The upper end of a gas spring has to be anchored inside a sliding tube, and this cap does it. Take the spring's end face as datum.

An M6 stud, 10 mm long, stands up from that face. The tube has flats 19.6 mm apart, on all four sides. A 4 mm pin crosses both of its walls, 19 mm above the datum, and is driven in after the cap. The spring pushes up with 100 to 135 N, and up to about 163 N in a hot truck.

The rod is long and slim, so the cap must let the spring line itself up and put no side load on it. It should not rattle or scrape metal on metal. Water may run past. 2,000 a year.

The cap works as a small rocker. I turn it from acetal bar, which needs no mould and is quiet against the tube.

It is 19 mm across, which leaves 0.3 mm a side between the flats, and the cross hole is 4.3 mm for the 4 mm pin. So the cap can tilt on its pin and follow the spring. A close fit in the tube would pass any misalignment on to the rod.

The stud screws into a 14 mm deep M6 hole, with 4 mm to spare below its end. That leaves nearly 3 mm of acetal between this hole and the pin's, and this part, under the pin, takes the push. Above the pin the cap runs on to a length of 26 mm.

Even 163 N on a 4 mm pin across 19 mm is only 2 MPa. Both ends have 0.5 mm chamfers, which help the cap into the tube.

The part in OpenSCAD (millimetres):

```openscad
// Top cap.

$fn = 96;

M6 = 6;
CROSS_PIN_D = 4;
EDGE = 0.5;
SMALL_FLATS = [19.6, 19.6];
TOP_CAP_L = 26;
CAP_HOLE = 14;
CAP_PIN = 19;
CAP_PLAY = 0.3;
TOP_CAP_D = min(SMALL_FLATS) - 2 * CAP_PLAY;
eps = 0.01;

// The plane of a cross hole along x.
module side(z = 0) {
    translate([0, 0, z]) rotate([90, 0, 90]) children();
}

module cap() {
    r = TOP_CAP_D / 2;
    difference() {
        rotate_extrude()
            polygon([
                [0, 0],
                [r - EDGE, 0],
                [r, EDGE],
                [r, TOP_CAP_L - EDGE],
                [r - EDGE, TOP_CAP_L],
                [0, TOP_CAP_L]
            ]);
        translate([0, 0, -eps]) cylinder(d = M6, h = CAP_HOLE + eps);
    }
}

module cross_hole() {
    side(CAP_PIN)
        cylinder(d = CROSS_PIN_D + CAP_PLAY, h = 2 * TOP_CAP_D, center = true);
}

difference() {
    cap();
    cross_hole();
}
```
